- Takes up the side play of a carriage that slides on a hardened steel rail.
- It lies in a 7 mm gap between the rail's edge, 30 mm high, and a guide bar 670 mm long. Wear strips above and below leave 30.5 mm of height. A scraper closes each end of the bar.
- Four M12 set screws in the bar press on its back, at ±150 and ±270 mm from the middle.
- Grease comes through the bar at ±210 mm and must reach the rail.
- Side load at most 2 kN, from the weight of carriage and head on a 15° cross slope.
- Travel 1,250 mm at 67 mm/s, in wet coal dust.
- It should wear before the rail does, and be adjustable.
- 120 a year.

Wear matters here, not strength: 2 kN over 669 × 30 mm is only 0.1 MPa. Phosphor bronze runs well on a hardened rail with grease, and it is the piece that should wear.

The strip is 6 mm thick in the 7 mm gap. Set with 0.1 mm of play at the rail, it leaves 0.9 mm behind it, which the screws bridge. As the face wears, they push the strip on towards the rail, and the gap behind it grows by as much. Between the inner screws, 300 mm apart, it may bow under the full side load, at most until it rests on the bar.

At 30 mm high it covers the rail's whole edge and slips between the wear strips. The scrapers at the bar's ends keep it from creeping out. At the bar's full 670 mm it would have no end play, and a strip sawn a little long would jam between them or hold one off the bar. So it is 669 ± 0.5 mm long, which leaves 0.5 to 1.5 mm of end play in all.

Two 9 mm holes at ±210 mm pass the grease through. It is flat bar, sawn to length and drilled.

The model, in CadQuery:

```python
"""Carriage gib. y = 0 is the middle of the guide bar, whose face is at y = 20; the rail's edge is at y = 27."""

import cadquery as cq


def both(size, middle=0):
    return middle - size, middle + size


CLEAR = {3: 3.4, 4: 4.5, 6: 6.6, 8: 9, 10: 11, 12: 13.5, 16: 17.5, 20: 22}  # ISO 273
PLAY = 0.1
END_PLAY = 0.5  # between each end and its scraper
RAIL_Y = 175
RAIL_H = 30
KEEPER_L = 670
KEEPER_Y = 202
NIPPLES = both(210)
GIB_T = 6
GIB_FACE = KEEPER_Y - RAIL_Y - PLAY


def gib(height, face, nipples):
    """It lies between the wear strips and the scrapers."""
    return (
        cq.Workplane("XZ", origin=(0, face, 0))
        .rect(KEEPER_L - 2 * END_PLAY, height)
        .extrude(GIB_T)
        .faces("<Y")
        .workplane(centerOption="CenterOfBoundBox")
        .pushPoints([(x, 0) for x in nipples])
        .hole(CLEAR[8])
    )


result = gib(RAIL_H, GIB_FACE, NIPPLES)
```
